The right wall of a titrator's console has an opening, which this part turns into a shallow recess while closing the case behind it. From its front lower corner the opening runs 46.5 mm back and rises 12.9 mm at the front and 34.5 mm at the rear, before its corners are rounded to 3.75 mm; the wall is ABS, 3 mm thick, and a display board stands 26 mm in from its outer face. The room is at 5 to 40 °C with methanol vapour and the odd drip, a wiping hand is the only load, and 1,500 are needed a year.

This is a small tray that fills the opening and shuts the case behind it. I injection-mould it in ABS, which bonds well to the ABS case. Standing methanol would mark ABS, so drips have to be wiped off.

The rim ends flush with the outer face and clears the opening by 0.15 to 0.2 mm all round. A flange behind the wall overlaps the opening's edge by about 2.8 mm. It takes the adhesive and closes that gap against drips.

The recess is 9 mm deep. With its floor the tray reaches 10.6 mm in, well short of the display board at 26 mm. Walls, floor and flange are all about 1.6 mm, so the part cools evenly. The sides taper by 1 degree away from the flange outside and toward the floor within, so a plain two-part mould, parted at the flange, releases it.

CAD program (CadQuery, mm):

```python
"""Side pocket.

X runs back from the case's front, Y up the wall from the bench, and Z out of the wall from its outer face.
The opening's front lower corner, before rounding, is at X 238.25, Y 149.25.
"""

import cadquery as cq

WALL = 3
DRAFT = 1
POCKET, POCKET_DEEP, POCKET_WALL = [(240, 151), (283, 151), (283, 181), (240, 161)], 9, 1.6
CORNER = 2


def pocket_outline(grow, z):
    """The pocket's outline with rounded corners, grown outward, at height z."""
    return (
        cq.Workplane("XY", origin=(0, 0, z))
        .polyline(POCKET)
        .close()
        .offset2D(-CORNER)
        .offset2D(CORNER + grow)
    )


def pocket_room():
    return pocket_outline(0, 0).extrude(-POCKET_DEEP, taper=DRAFT)


front = pocket_outline(POCKET_WALL, -WALL).extrude(WALL, taper=DRAFT)
back = pocket_outline(POCKET_WALL, -WALL).extrude(WALL - POCKET_DEEP - POCKET_WALL, taper=DRAFT)
# flange, bonded behind the wall
flange = pocket_outline(POCKET_WALL + 3, -WALL).extrude(-POCKET_WALL)

result = front.union(back).union(flange).cut(pocket_room())
```
